This part carries a vial gripper's mechanism and is its fixed jaw. We need 3,000 a year, proof against ethanol wipes.

Origin: the held vial's axis, 2 mm below its cap. x points to the arm, z up; millimetres. The gripper swings toward −y onto the neck, overruns by 1.2, then returns.

- Vial: neck 8.4, cap 11 to 12. Neighbours with 11 caps stand 14.5 away, up to 10° off x.
- Carriage: end face 10.6 × 9, centred at (7.9, 11, 48); pilots for 2.2 screws at y = 8 and 14.
- Arm's nose: x = 9.5.
- Finger: lug 3 wide at y = 0.5, turning with a 2 × 8 pin at x = −2.5, z = 32.5; pushes the neck with up to 1.5 N.
- Finger spring: bore 3.2, end at (2.3, −1.5, 45), 3.8 N.
- Feeler: bore 2.6 along x at y = 8.5, z = 31.5; spring 2.6 across, along y from (0, 0.5, 39.2).
- Sensor: 5 wide, seat (4.5, 22, 48.2), tilted 51°; its lead, 1.2 thick, runs out along x to the carriage at y = 8, z = 51.5.
- Cover: inner face x = −4.8; outline y = −5.5 to 28.5, z = 27.5 to 54.5; 2.2 screws at y = 3.5, z = 49.5 and y = 23, z = 32.5.

Pivots, posts, spring seats and jaw all stand on one back plate, so a single moulding replaces a bracket with many small pieces. Acetal slides well on the pin and on the vial's neck. Everything draws along x except the pivot hole, which is drilled through both lugs at once so that they line up.

The jaw has to fit between caps. Its inner face stands 6.2 mm from the axis, 0.2 mm clear of a 12 mm cap. Its outer face tapers to 7.2 mm at the tip, which leaves about 0.9 mm to the neighbour's cap. The 2 mm ledge comes within 4.25 mm of the axis, so an 11 mm cap rests on 1.25 mm of it. The ledge's heel is set back 1.5 mm: 1.2 mm for the overrun and 0.3 mm spare.

The plate is 2.4 mm thick and clears the arm's nose by 0.6 mm. A recess 1 mm deep takes the carriage's end, so the two screws need not stop the gripper from twisting.

The part in FreeCAD (millimetres):

```python
"""Gripper body. Here y counts from the arm's middle, so the held vial's axis is at y = -14.5; x and z are as in the brief."""

import math

import FreeCAD as App
import Part
from FreeCAD import Vector

LEFT = Vector(-1, 0, 0)

SENSOR_W = 9
SENSOR_T = 5
SENSOR_REACH = 10.5
CARRIAGE_TOP = 170
CARRIAGE_H = 9
GRIP_Z = 117.5
VIAL_Y = -14.5
NECK_D = 8.5
BACK_IN = 6.5
BACK_OUT = 8.9
HOOD_OUT = -6.3
HOOD_T = 1.5
JAW_CHEEK = 6.2
JAW_TIP = 7.2
LEDGE_T = 2
HOOD_BOX, HOOD_SCREWS = (-20, 14, 27.5, 54.5), [(-11, 49.5), (8.5, 32.5)]
NECK_Z, NECK_BAR, NECK_KEY = CARRIAGE_TOP - CARRIAGE_H / 2 - GRIP_Z, 4.6, 1
NECK_SCREWS = [(y, NECK_Z) for y in (-6.5, -0.5)]
FINGER_PIVOT, PIVOT_D, FEELER_PIVOT, VIAL_SENSOR_ANGLE = (-2.5, 32.5), 2, (-6, 31.5), 51
JAW_SPRING_AT, JAW_SPRING_X, FEELER_SPRING_Y, FEELER_SPRING_Z = (-16, 45), 2.3, (-14, -7), 39.2
LEAD_OUT, SENSOR_LEAD = (NECK_SCREWS[0][0], NECK_Z + 3.5), 1.2  # a slot in the plate grips the sensor's lead
PILOT = 1.8
VIAL_WAY = Vector(0, math.cos(math.radians(VIAL_SENSOR_ANGLE)), math.sin(math.radians(VIAL_SENSOR_ANGLE)))
SENSOR_SEAT = App.Placement(Vector(SENSOR_W / 2, *FEELER_PIVOT) + VIAL_WAY * (11 + SENSOR_REACH),
                            App.Rotation(VIAL_WAY * -1, LEFT.cross(VIAL_WAY * -1), LEFT, "ZXY"))


def block(x0, x1, y0, y1, z0, z1):
    return Part.makeBox(x1 - x0, y1 - y0, z1 - z0, Vector(x0, y0, z0))


def post(y0, y1, z0, z1, end, draft):
    """A rectangular post from the back to x = end; the sides lean in by draft."""
    d = (BACK_IN - end) * math.tan(math.radians(draft))
    wedge = Part.makeWedge(y0, -BACK_IN, z0, z0 + d, y0 + d,
                           y1, -end, z1, z1 - d, y1 - d)
    return wedge.rotated(Vector(0, 0, 0), Vector(0, 0, 1), 90)


def peg(spot, d, start, end, draft):
    """A round peg along x from start to end; the side leans in by draft."""
    length = abs(end - start)
    tip = d / 2 - length * math.tan(math.radians(draft))
    return Part.makeCone(d / 2, tip, length, Vector(start, *spot), Vector(end - start, 0, 0))


def cradle(body, seat, base):
    """A pad with two cheeks that keep a sensor from turning on its screw."""
    pad = block(-2.3, 3.4, -3.8, 3.8, -base, 2.5)
    pad = pad.cut(block(-2.3, 3.4, -SENSOR_T / 2, SENSOR_T / 2, 0, 2.5))
    pilot = Part.makeCylinder(PILOT / 2, 5.5, Vector(0, 0, -5.5))
    matrix = seat.toMatrix()
    return body.fuse(pad.transformed(matrix)).cut(pilot.transformed(matrix))


NECK_Y = (NECK_SCREWS[0][0] - NECK_BAR / 2, NECK_SCREWS[1][0] + NECK_BAR / 2)
JAW_SIDE = [(-19, 14.5), (-15.5, 14.5), (-15.5, 3.5), (-20.5, 2), (-20.5, 0), (-9.5, 0), (-8.5, 22)]
FORK_Y, OVERTRAVEL = (-18, -15.7, -12.3, -10), 1.2  # the jaws run past a vial, to seat it against the play of pocket and rack


def cheek(blade, top):
    """The part of a jaw's blade that is thickened toward the vial."""
    area = block(JAW_CHEEK, BACK_IN, -21, -8, 0, 10).fuse(block(JAW_CHEEK, BACK_IN, -17.5, -8, 0, top))
    return blade.translated(Vector(JAW_CHEEK - BACK_IN, 0, 0)).common(area.removeSplitter())


def gripper_moulding():
    rear, low, top = HOOD_BOX[1:]
    neck, heel = NECK_D / 2, VIAL_Y + OVERTRAVEL + 0.3
    points = [(rear - 0.5, low + 0.5), (rear - 0.5, top - 0.5), (-19, top - 0.5), *JAW_SIDE, (-3, low + 0.5)]
    profile = Part.makePolygon([Vector(BACK_IN, y, z) for y, z in points + points[:1]])
    blade = Part.Face(profile).extrude(Vector(BACK_OUT - BACK_IN, 0, 0))
    blade = blade.makeFillet(0.6, [e for e in blade.Edges if e.BoundBox.XLength > 1])
    body = blade.fuse(cheek(blade, 19)).removeSplitter()
    taper = Part.makePolygon([Vector(BACK_OUT, -21, 20), Vector(BACK_OUT, -21, 0),
                              Vector(JAW_TIP, -21, 0), Vector(BACK_OUT, -21, 20)])
    body = body.cut(Part.Face(taper).extrude(Vector(0, 13, 0)))

    # the cap hangs on it
    rim = [(neck - 0.5, heel + 2), (3.5, heel + 3), (3.5, -9.6), (BACK_IN, -9.6),
           (BACK_IN, -20.4), (neck + 1.2, -20.4), (neck, -17.5), (neck, heel)]
    rim = [Vector(x, y, 0) for x, y in rim]
    arc = Part.Arc(rim[-1], Vector(math.sqrt(neck ** 2 - 1), heel + 1, 0), rim[0])
    ledge = Part.Face(Part.Wire(Part.makePolygon(rim).Edges + [arc.toShape()])).extrude(Vector(0, 0, LEDGE_T))
    stop = block(neck - 0.5, BACK_IN, -15, -9.5, 11, 13)  # limits how far the cap can ride up
    body = body.multiFuse([ledge, stop]).removeSplitter()

    # pivots, posts and spring seats
    posts = [post(*FORK_Y[:2], 29.5, 35.5, HOOD_OUT + HOOD_T + 0.1, 0.6),
             post(*FORK_Y[2:], 29.5, 35.5, HOOD_OUT + HOOD_T + 0.1, 0.6)]
    for spot in HOOD_SCREWS:
        pillar = peg(spot, 4.7, BACK_IN, HOOD_OUT + HOOD_T, 0.6)
        posts.append(pillar.cut(peg(spot, PILOT + 0.1, HOOD_OUT, BACK_IN, 0.5)))
    posts.append(peg(JAW_SPRING_AT, 4.2, BACK_IN, JAW_SPRING_X, 1))
    posts.append(peg(JAW_SPRING_AT, 2.8, JAW_SPRING_X, JAW_SPRING_X - 2, 3))
    posts.append(peg(FEELER_PIVOT, 4, BACK_IN, 2.2, 1))
    posts.append(peg(FEELER_PIVOT, 2.4, 2.2, -4, 0.5))
    y, z = FEELER_SPRING_Y[0], FEELER_SPRING_Z
    spring_seat = post(y - 1.5, y + 2, z - 2.6, z + 2.6, -2.5, 0.5)
    posts.append(spring_seat.cut(post(y, y + 3, z - 1.45, z + 1.45, -2.5, -0.5)))
    posts.append(post(-2, 1, 29.1, 30.55, -1.5, 0.5))  # the feeler's rest
    body = body.multiFuse(posts).removeSplitter()
    body = cradle(body, SENSOR_SEAT, BACK_IN - SENSOR_W / 2)

    for spot in NECK_SCREWS:
        body = body.cut(Part.makeCylinder(1.2, BACK_OUT - BACK_IN, Vector(BACK_IN, *spot), Vector(1, 0, 0)))
    body = body.cut(block(BACK_IN, BACK_OUT, LEAD_OUT[0] - SENSOR_LEAD / 2, LEAD_OUT[0] + SENSOR_LEAD / 2,
                          LEAD_OUT[1] - SENSOR_LEAD / 2, top))
    body = body.cut(block(BACK_OUT - NECK_KEY, BACK_OUT, *NECK_Y,
                          NECK_Z - CARRIAGE_H / 2, NECK_Z + CARRIAGE_H / 2))  # keys it on the carriage's neck
    return body.removeSplitter()


pivot = Part.makeCylinder((PIVOT_D + 0.1) / 2, FORK_Y[3] - FORK_Y[0],
                          Vector(FINGER_PIVOT[0], FORK_Y[0], FINGER_PIVOT[1]), Vector(0, 1, 0))

result = gripper_moulding().cut(pivot)
Part.show(result)
```
